- Fills the hollow of the lower back in front of a worn frame's upright tube, so that the tube can't be felt.
- Datum: the tube's axis, at the height of the hip bar.
- The tube is 25 mm square. Two clips on it, centred 60 and 112 mm up, have front faces 14.1 mm ahead of the axis.
- The pad hangs on these, its middle 70 mm up, by hook-and-loop tape, 4 mm thick in all, 18 mm wide and 20 mm tall.
- A larger pad higher up meets the back about 28 mm ahead of the axis. In the hollow the back lies some 15 mm farther forward.
- Cloth 0.3 mm thick covers both faces and is sewn together round the edge.
- Load: light contact, up to 30 N; sweat and washing.
- 800 a year.

Thickness is what this pad is for. From the tape's face at 18 mm to the back at about 43 mm there are 25 mm to fill, so the foam is 25 mm thick. A thinner one would leave the hollow open, and the wearer would feel the frame only at the upper pad.

It is 54 mm wide, nearly 15 mm past the tube on each side, and about 130 mm tall. At 100 mm it would span the centres of both clips, but its rounded edge would begin 109 mm up, and only 7 of the upper tape's 20 mm would lie on the flat. At 130 mm the flat runs from 16 to nearly 124 mm up and takes both tapes whole. The pad rests on its two tapes alone, which stand 4 mm ahead of the clips and are 18 by 20 mm each, so 30 N gives about 42 kPa there. Soft cushion foam, which yields by 40% at 3 to 4 kPa, would be squashed nearly flat and let the tube be felt. The foam must be a firmer one, such as closed-cell polyethylene, that yields by no more than a quarter at 42 kPa. The face is practically flat and the foam takes up the small curve of the back.

A block this thick would have hard edges, so it is pressed in a heated mould that rounds them to 11.5 mm, almost half the thickness. The corners have a 17 mm radius. The cloth then stretches over it without pleats.

The part in FreeCAD (millimetres):

```python
"""Lumbar pad.

The origin is the centre of its slight curve, 6 m ahead of it; x runs back toward the tube and y up.
The pad's middle, at x = 6000, lies 31 mm ahead of the tube's axis and 70 mm above the hip bar.
"""

import math
import FreeCAD as App
import Part
from FreeCAD import Vector

LUMBAR_PAD = dict(width=54, thick=25, radius=6000, angle=0.5, ends=((39, 54, 17), (39, 54, 17)))  # so long that the upper tape lies on the flat
X = Vector(1, 0, 0)
Y = Vector(0, 1, 0)
Z = Vector(0, 0, 1)


def rounded(corners):
    """A face from corners (x, y) or (x, y, radius)."""
    ends = []
    for before, corner, after in zip(corners[-1:] + corners[:-1], corners, corners[1:] + corners[:1]):
        tip = Vector(*corner[:2])
        a, b = ((Vector(*p[:2]) - tip).normalize() for p in (before, after))
        radius, half = sum(corner[2:]), a.getAngle(b) / 2
        if radius:
            reach = radius / math.tan(half)
            middle = (a + b).normalize() * (radius / math.sin(half) - radius)
            ends.append([tip + a * reach, tip + middle, tip + b * reach])
        else:
            ends.append([tip])
    edges = []
    for here, following in zip(ends, ends[1:] + ends[:1]):
        if len(here) == 3:
            edges.append(Part.Arc(*here).toShape())
        edges.append(Part.LineSegment(here[-1], following[0]).toShape())
    return Part.Face(Part.Wire(edges))


def pad_end(width, end, grow):
    """A pad's flat end (length, width at the tip, corner), grown by so much."""
    length, tip, corner = end
    half = [(0, width / 2 + grow), *[(8, width / 2 + grow, 40)] * (tip < width), (length + grow, tip / 2 + grow, corner + grow)]
    return rounded([(c[0], -c[1], *c[2:]) for c in half] + half[::-1])


def cushion(width, thick, radius, angle, ends, grow=0):
    """A pad with round edges: an arc about z with its middle on +x, and a flat end at each side."""
    edge = thick / 2 - 1 + grow
    x, y = thick / 2 + grow, width / 2 + grow
    profile = rounded([(radius + i * x, j * y, edge) for i, j in ((-1, -1), (1, -1), (1, 1), (-1, 1))])
    profile.rotate(Vector(), X, 90)
    profile.rotate(Vector(), Z, -angle / 2)
    pad = profile.revolve(Vector(), Z, angle)
    flats = []
    for way, end in zip((-1, 1), ends):
        flat = pad_end(width, end, grow).translated(Z * -x).extrude(Z * (2 * x))
        rim = [e for e in flat.Edges if abs(abs(e.CenterOfMass.z) - x) < 0.01 and e.CenterOfMass.x > 0.01]
        flat = flat.makeFillet(edge, rim)
        flats.append(flat.transformed(on_cushion(radius, way * angle / 2, way).toMatrix()))
    return pad.multiFuse(flats).removeSplitter()


def on_cushion(radius, angle, way):
    turn = App.Placement(Vector(), App.Rotation(Z, angle))
    return turn * App.Placement(Vector(radius, 0, 0), App.Rotation(Y * way, Z * way, X, "ZXY"))


result = cushion(**LUMBAR_PAD)
Part.show(result)
```
